- Locates a robot's battery on its flat floor plate and guides it when it is slid out to the rear.
- Battery: 200 mm wide, 270 long, 165 high, 13.5 kg, lower edges rounded 4 mm.
- A clamp at each end holds the battery down and endways. Its foot is 60 mm wide and ends 162.5 mm from the battery's middle.
- Two M5 screws pass through each foot, 18 mm either side of the centre line and 153 mm from the battery's middle, into threads in the floor plate.
- Beside the battery, other equipment starts 106 mm from the centre line.
- In front of it, two 12 mm posts stand on the floor plate, 100 mm either side of the centre line and 170 mm from the battery's middle.
- Load: 1 g sideways in a van, 132 N.
- Dry, indoors. 200 a year.

The clamps see to lifting and endways movement, so the tray only has to stop the battery sliding sideways and leave its rear open. A channel does that with two bends: 1.5 mm DC01, laser-cut, bent and powder-coated.

The walls stand 202 mm apart, which gives the battery 1 mm a side. The 1.5 mm inside bends stay clear of its 4 mm edges. Outside, the tray is 205 mm wide and fits between the neighbours.

The walls are 30 mm high. If all 132 N landed on one top edge, the root would see 132 × 30 / (326 × 1.5² / 6) = 32 MPa, far below yield.

The floor is 326 mm long, so both clamp feet stand wholly on it, and it reaches 0.5 mm past them. With 1 mm more at each end, its front end would touch the two posts (170 − 6 = 164 mm from the battery's middle), with no room even for the powder coat. At 163 mm it clears them by 1 mm. Four 5.5 mm holes let the clamps' own screws hold the tray as well. With the rear clamp off, the front pair still keeps it in place.

CAD program (CadQuery, mm):

```python
"""Battery tray."""

import cadquery as cq

CLEAR = {2: 2.4, 2.5: 2.9, 3: 3.4, 4: 4.5, 5: 5.5, 6: 6.6, 8: 9}
BATTERY, TRAY_T = (200, 270, 165), 1.5
CLAMP_T = 3
CLAMP_FOOT = 26
POST_GAP = 1  # between the tray's front end and the posts; the rear end is cut back alike

HEIGHT = 30
inside = BATTERY[0] + 2
length = 2 * (BATTERY[1] / 2 + CLAMP_T + CLAMP_FOOT - POST_GAP)
screw_y = BATTERY[1] / 2 + CLAMP_T + 15

channel = (
    cq.Workplane("XY", origin=(0, 0, TRAY_T))
    .box(inside, length, HEIGHT - TRAY_T, centered=(True, True, False))
    .edges("|Y and <Z")
    .fillet(TRAY_T)
)
screws = (
    cq.Workplane("XY")
    .rarray(2 * 18, 2 * screw_y, 2, 2)
    .circle(CLEAR[5] / 2)
    .extrude(TRAY_T)
)

result = (
    cq.Workplane("XY")
    .box(inside + 2 * TRAY_T, length, HEIGHT, centered=(True, True, False))
    .edges("|Y and <Z")
    .fillet(2 * TRAY_T)
    .cut(channel)
    .cut(screws)
)
```
